This is the top hatch cover of a camera drone that flies in rain. It also houses the GPS receiver, which must see the sky through it.

Datum: the plane of the cover's lower edge, and its centre.
- It must close over a metal ring 296 mm across on the body's rim.
- Two battery packs, together 149 mm wide and 180 mm front to rear, reach 4 mm above the datum.
- The receiver, 46 mm across and 13 mm high, hangs at the centre on a 2 mm pad, above the packs.
- At the rear a hinge fork takes two 2.9 mm screws, 16 mm to each side and 8.4 mm up.
- At the front a 6 mm latch button passes at 9 mm up, with screws 29 mm to each side at 10.8 mm.
- A stiffening flange is bonded inside the edge; a seal pushes on it with about 54 N all round.

150 a year.

Metal would block the receiver, so the cover is plastic. At 150 a year a vacuum-forming tool is the cheap way to a large thin shell. I use PC-ABS with a 1.7 mm wall, trimmed, drilled and painted.

The edge is 302 mm across, so its inside clears the 296 mm ring. The skirt leans inwards by at least 13° and comes off the tool freely.

A plain shallow dish, 19 mm high, is too low in the middle. Its underside is at 17.3, and pad and receiver would hang down to 2.3, inside the packs. Raising the whole cover adds bulk, so only a rib from front to rear rises, to 35 mm. The receiver then ends at 18.3, 14 mm above the packs. The rib also stiffens the dish.

Screw holes are 3.2 mm, square to the skirt, and the button's is 6.6 mm. Sheet this thin won't keep its edge flat against a seal, which is why the bonded flange matters.

CAD program (CadQuery, mm):

```python
"""Lid."""

import math
import cadquery as cq

LID_R, LID_WALL, SKIRT_R = 151, 1.7, 70
CROWN_R, CROWN_H, DISH_H = 141, 23, 19
RIB_H, RIB_W, RIB_END, RIB_SLOPE, RIB_BLEND = 35, 96, 135, 58, 8
LEAF_W = 24
EAR_W = 7.7
EAR_PLAY = 0.3
EAR_X = (LEAF_W + EAR_W) / 2 + EAR_PLAY
LATCH_H = 9
HOUSING_SCREW_X = 30
BUTTON_HOLE = 6.6


def lid_skirt(inset):
    return (
        cq.Workplane("XY")
        .moveTo(CROWN_R - 0.7 * inset, CROWN_H - inset)
        .radiusArc((LID_R - inset, 0), SKIRT_R)
        .val()
    )


def crown_round(inset, radius):
    """Where the rounding of the crown meets the skirt and the dish."""
    skirt = lid_skirt(inset)
    crown, skirt_center = skirt.startPoint(), skirt.arcCenter()
    rise = crown.y - (DISH_H - inset)
    dish_r = (crown.x**2 + rise**2) / (2 * rise)
    dish_center = cq.Vector(0, DISH_H - inset + dish_r, 0)

    # the rounding's centre, a radius inside both arcs
    span = dish_center - skirt_center
    along = span.normalized()
    across = cq.Vector(along.y, -along.x, 0)
    reach = SKIRT_R - radius
    a = (reach**2 - (dish_r + radius) ** 2 + span.Length**2) / (2 * span.Length)
    center = skirt_center + along * a + across * math.sqrt(reach**2 - a**2)

    on_skirt = center + (center - skirt_center).normalized() * radius
    on_dish = center + (dish_center - center).normalized() * radius
    return (on_skirt.x, on_skirt.y), (on_dish.x, on_dish.y)


def lid_form(inset):
    """A shallow dish on a rounded skirt, with an arched rib from front to rear that blends into it."""
    slopes = (
        cq.Workplane("XZ", origin=(0, 0, 10 + RIB_H / 2))
        .placeSketch(cq.Sketch().trapezoid(RIB_W - 2.3 * inset, RIB_H, RIB_SLOPE))
        .extrude(LID_R, both=True)
    )
    rib = (
        cq.Workplane("YZ")
        .moveTo(-RIB_END, DISH_H - inset)
        .threePointArc((0, RIB_H - inset), (RIB_END, DISH_H - inset))
        .lineTo(RIB_END, 10)
        .lineTo(-RIB_END, 10)
        .close()
        .extrude(RIB_W, both=True)
        .intersect(slopes)
        .edges()
        .filter(lambda e: e.Length() > RIB_END and e.Center().z > DISH_H)
        .fillet(7 - inset)
    )
    on_skirt, on_dish = crown_round(inset, 6 - inset)
    # the seam between rib and dish lies below the crown, within the rib's footprint
    seam = cq.selectors.BoxSelector(
        (-RIB_W / 2, -RIB_END, 0), (RIB_W / 2, RIB_END, CROWN_H), boundingbox=True
    )
    return (
        cq.Workplane("XZ")
        .lineTo(LID_R - inset, 0)
        .radiusArc(on_skirt, -SKIRT_R)
        .tangentArcPoint(on_dish, relative=False)
        .tangentArcPoint((0, DISH_H - inset), relative=False)
        .close()
        .revolve(360, (0, 0), (0, 1))
        .union(rib)
        .edges(seam)
        .fillet(RIB_BLEND + inset)
    )


def skirt_screws(inset, share, x, angle):
    """Two places on the lid's skirt, x to each side of an angle; z points into the lid."""
    skirt = lid_skirt(inset)
    spot, heading = skirt.positionAt(share), skirt.tangentAt(share)
    spread = math.degrees(math.asin(x / LID_R))
    place = cq.Location(cq.Plane((spot.x, 0, spot.y), (0, 1, 0), (heading.y, 0, -heading.x)))
    return [cq.Location((0, 0, 0), (0, 0, 1), angle + s * spread) * place for s in (-1, 1)]


def fork_screws():
    """Their heads bear inside the skirt."""
    return skirt_screws(LID_WALL + 0.07, 0.62, EAR_X, 90)


def housing_screws():
    """Their heads bear outside, at each side of the button."""
    flip = cq.Location((0, 0, 0), (1, 0, 0), 180)
    return [place * flip for place in skirt_screws(0, 0.55, HOUSING_SCREW_X, 270)]


outside, room, screws = lid_form(0), lid_form(LID_WALL), fork_screws() + housing_screws()
button_hole = (
    cq.Workplane("XZ", origin=(0, -LID_R, LATCH_H))
    .circle(BUTTON_HOLE / 2)
    .extrude(16 / 2, both=True)
)
lid = outside.cut(room).cut(button_hole)

screw_hole = cq.Workplane("XY").cylinder(8, 3.2 / 2).val()
for place in screws:
    lid = lid.cut(cq.Workplane(obj=screw_hole.moved(place)))

result = lid
```
